A belt is tightened by sliding its motor sideways, and this part holds the screw that pushes. The motor sits on a 16 mm thick plate, which slides flat against an upright 12 mm steel wall. The part stands on the same wall, its near face 33 mm from the plate's edge when the plate is in mid-travel. The plate moves 12 mm either way.

The screw is an M12 x 70 with a hexagon head, locked by a nut 6 mm high. Head and nut are 18 mm across flats. Its tip presses on the plate's edge, and from mid-travel it must still be able to push the plate 10 mm away.

At stall the belt pulls with 27 N m / 0.045 m = 600 N. Take double that for the tight belt, and 100 N for friction: 1.3 kN along the screw. Wood dust gets in. 150 a year.

I saw a 40 mm length off 30 x 12 mm S235 flat bar, drill and tap it M12, weld it to the wall and paint it. The weld runs along the foot of the near face and of both sawn ends. The far face gets none: the lock nut's corners pass 1.6 mm from the wall there, and a 4 mm fillet would keep the nut from seating.

The screw's axis lies 12 mm from the wall. In line with the middle of the plate's edge it would be at 8 mm, but the head measures 20.8 mm over its corners and would then scrape the wall. At 12 mm it clears by 1.6 mm, and most of the tip still bears on the 16 mm edge.

Along the screw the lug is 12 mm thick, which gives nearly seven turns of thread, more than a full M12 nut has. The gap, lug and lock nut use 33 + 12 + 6 = 51 mm of the 70, so 19 mm remain up to the head. But the thread may end as much as 5.3 mm short of the head, and the nut can't pass that point: 19 - 5.3 = 13.7 mm are sure for tightening, 3.7 mm more than needed. A lug 20 mm thick would leave only 5.7 mm, 4.3 mm too little. The model below has only the lug with a plain hole: it lacks the thread and the weld.

The load is small for this section: 1,300 x 12 / (40 x 12² / 6) = 16 MPa at the wall. Beyond the thread 12 mm of metal are left.

CAD program (build123d, mm):

```python
"""Tension lug."""

from build123d import *

LUG = (12, 30, 40)  # thin along the screw, to leave it thread for tightening
JACK_Y = 12
RIGHT = (1, 0, 0)
BACK = (0, 1, 0)
CUT = Mode.SUBTRACT
STANDING = (Align.CENTER, Align.CENTER, Align.MIN)


def span(size, middle=0):
    return middle - size / 2, middle + size / 2


def facing(point, way, across=None):
    """A place whose z points along way, and whose x along across."""
    return Plane(origin=point, z_dir=way, x_dir=across or (BACK if way[0] else RIGHT)).location


def block(xs, ys, zs, mode=Mode.ADD):
    with Locations((min(xs), min(ys), min(zs))):
        Box(*(abs(b - a) for a, b in (xs, ys, zs)), align=Align.MIN, mode=mode)


def bosses(points, way, d, length, mode=Mode.ADD):
    with Locations(*[facing(p, way) for p in points]):
        Cylinder(d / 2, length, align=STANDING, mode=mode)


def holes(points, way, d, depth):
    bosses(points, way, d, depth, CUT)


with BuildPart() as lug:
    block((0, LUG[0]), (0, LUG[1]), span(LUG[2]))
    holes([(0, JACK_Y, 0)], RIGHT, 12, LUG[0])

result = lug.part
```
